This is the work floor of a bench glove box filled with dry nitrogen or argon. It carries 40 kg, evenly spread, and must drain charge to the frame below 1 GΩ.

An aluminium frame surrounds it; take the frame's underside as datum, with the bench 5 mm below. The frame's grooves are 850 mm apart at their bottoms in width and 560 mm in depth, and their lips reach 10 mm inward. In them lies a conductive rubber channel that grips a 3 mm edge centred 4.5 mm up. The channel's back is hollow and 3 mm thick, and gives as the floor grows.

The space down to the bench may be used. The joint has to hold 75 Pa, and the floor must stay in its channel from -20 to +70 °C. It is wiped with water and mild detergent, and nobody needs to see through it. Plan for 300 a year.

At 40 kg, say 400 N, over 0.476 m² the floor sees about 840 Pa. That is little, but a plastic sheet held only at its edges, 560 mm apart, would sag on to the bench. So the bench carries it: six push-in rubber feet, 5 mm high, stand 222.5 mm apart in width and 200 mm in depth. Sag goes with the fourth power of the span, so 220 mm instead of 560 cuts it about fortyfold.

The sheet is 6 mm dissipative polypropylene, routed to shape. Its rim is stepped to 3 mm from below, to fit the channel, and the underside lies flush with the frame. The feet's 8 mm holes are 4 mm deep and leave 2 mm of floor, so no gas escapes.

Over 50 K the floor outgrows the frame by about 5.4 mm in width and 3.5 mm in depth. It measures 840.5 x 552 mm, which leaves 3.5 and 2 mm of free play beyond the channel's back. It must be fitted centrally: at -20 °C it has shrunk 4.3 mm in width against the frame, and still reaches about 3 mm in between the lips at each side. Pushed against one side, it would come about 0.8 mm clear of the far lip. As drawn, nothing keeps it central when the box is shoved along the bench, so it can leave its channel in the cold, and that must change. A 2 mm steel strip, held by countersunk screws under the middle of the front and of the rear frame bar, should carry a 6 mm pin that stands in a slot in the floor's underside. The slots are 4 mm deep, like the feet's holes, and run 14 mm from front to rear, so the floor stays central in width and can still grow both ways.

CAD program (build123d, mm):

```python
"""Floor, drawn upside down: z = 0 is its top face, and its underside, flush with the frame's, lies at z = 6."""

from build123d import *

WIDTH = 890
DEPTH = 600
STEM_D, STEM_L, FLOOR_FEET = 8, 4, GridLocations(WIDTH / 4, DEPTH / 3, 3, 2).locations
TUBE = 20
LIP = 10
PANE, PLATE = 3, 6
CHANNEL = 3
FLOOR_PLAY_X, FLOOR_PLAY_Y = 3.5, 2  # the floor grows more than the channel's hollow back gives, and is cut so much short to slide in its channel


def clear(span):
    """The length of the bar between two square corners."""
    return span - 2 * TUBE


def bay(width, height):
    return [(-width / 2, -height / 2), (width / 2, -height / 2), (width / 2, height / 2), (-width / 2, height / 2)]


def pane(points, holes=(), thick=False):
    """A pane for a bay; a thick one is rebated, so that it lies flush with the frame."""
    with BuildPart() as piece:
        for inset, thickness in [(CHANNEL, PANE), (LIP + CHANNEL, PLATE)][: 1 + thick]:
            with BuildSketch():
                Polygon(*points, align=None)
                offset(amount=-inset, kind=Kind.INTERSECTION)
            extrude(amount=thickness)
        for places, d in holes:
            with Locations(places):
                Hole(d / 2)
    return piece.part


with BuildPart() as piece:
    add(pane(bay(clear(WIDTH) - FLOOR_PLAY_X, clear(DEPTH) - FLOOR_PLAY_Y), thick=True))
    with Locations([Pos(Z=PLATE) * place for place in FLOOR_FEET]):
        Hole(STEM_D / 2, STEM_L)

result = piece.part
```
